In a vertical carousel the carriers' arms push a load chain toward the inside of its loop with up to 0.5 kN at any pin, at 0.18 m/s, and a guide must back the chain's rollers along each straight run. With the loop's vertical centre line and mid-height as datum, the 22.2 mm rollers run 194.4 mm out, between link plates 25.4 mm apart; the chain wheels, 205 mm in radius over the teeth, are centred 1,219 mm above and below. Four welded brackets, which may be 1 mm out of place, offer a face 10 mm to one side of the chain's middle plane at heights of -809, -199, +501 and +911 mm, each with two 9 mm holes 50 mm apart and 115 mm out; the guide goes in from inside the loop once the chain is on, and 480 are needed a year.

The guide is a bar that fits between the link plates: 20 mm thick, with 2.7 mm free on each side. It is laser cut from S235 plate, so the long running edge and the ears for the brackets come in one cut.

The bar is 45 mm deep. Over the longest gap, 700 mm, a 0.5 kN push bends it by about 0.1 mm at 13 MPa. Its running edge stands 183 mm out, just behind the rollers.

At 2,080 mm long, its ends stay 21 mm clear of the wheels' teeth. Each end falls back 8 mm over 40 mm, so rollers meet a ramp and not a corner.

Four ears, 80 mm high, reach inward to the brackets, with 10 mm radii where they leave the bar. Their holes are 10 mm for M8 bolts, so the edge can be set against the chain although the brackets are welded.

The part in build123d (millimetres):

```python
"""Chain guide. Runs between the chain's inner plates, against its rollers, from sprocket to sprocket: it takes the push of each carrier's lower arm.
An ear lies on each bracket. Its origin is the middle of the loop."""

from math import pi, sin
from build123d import *

TRACK_BAR_Z = (1290, 1900, 2600)
LINK, LINKS_A_CARRIER, CARRIERS, LOAD_TEETH, LOAD_ROLLER = 38.1, 16, 10, 32, 22.23
PITCH = LINK * LINKS_A_CARRIER
WHEEL_R = LINK / 2 / sin(pi / LOAD_TEETH)
RUN = (CARRIERS // 2 - 1) * PITCH
SHAFT_Z = 880
LOOP_Z = SHAFT_Z + RUN / 2
SHOE_Z = (*TRACK_BAR_Z, 3010)
SHOE_LEN = 2080
SHOE_T = 20
SHOE_IN = 100
SHOE_SCREW = (115, 25)
SHOE_W, SHOE_EAR, SHOE_RAMP, SHOE_HOLE = 45, 80, (8, 40), 10  # the holes are wide for M8, since the brackets are welded on
CUT = Mode.SUBTRACT


def holes(plane, d, points=((0, 0),)):
    with BuildSketch(plane) as s:
        with Locations(*points):
            Circle(d / 2)
    return s.sketch


def outline(plane, points):
    with BuildSketch(plane) as s:
        with BuildLine():
            Polyline(*points, close=True)
        make_face()
    return s.sketch


face, half, (drop, ramp) = round(WHEEL_R - LOAD_ROLLER / 2 - 0.2), SHOE_LEN / 2, SHOE_RAMP
back, ears = face - SHOE_W, [z - LOOP_Z for z in SHOE_Z]
with BuildPart() as p:
    with BuildSketch() as plate:
        add(outline(Plane.XY, [(back, -half), (face - drop, -half), (face, ramp - half), (face, half - ramp), (face - drop, half), (back, half)]))
        with Locations(*[(SHOE_IN, y) for y in ears]):
            Rectangle(back - SHOE_IN, SHOE_EAR, align=(Align.MIN, Align.CENTER))
        fillet(plate.vertices().group_by(Axis.X)[1].sort_by(Axis.Y)[1:-1], SHOE_T / 2)
    extrude(amount=SHOE_T / 2, both=True)
    extrude(holes(Plane.XY, SHOE_HOLE, [(SHOE_SCREW[0], y + k * SHOE_SCREW[1]) for y in ears for k in (-1, 1)]), SHOE_T, both=True, mode=CUT)

result = p.part
```
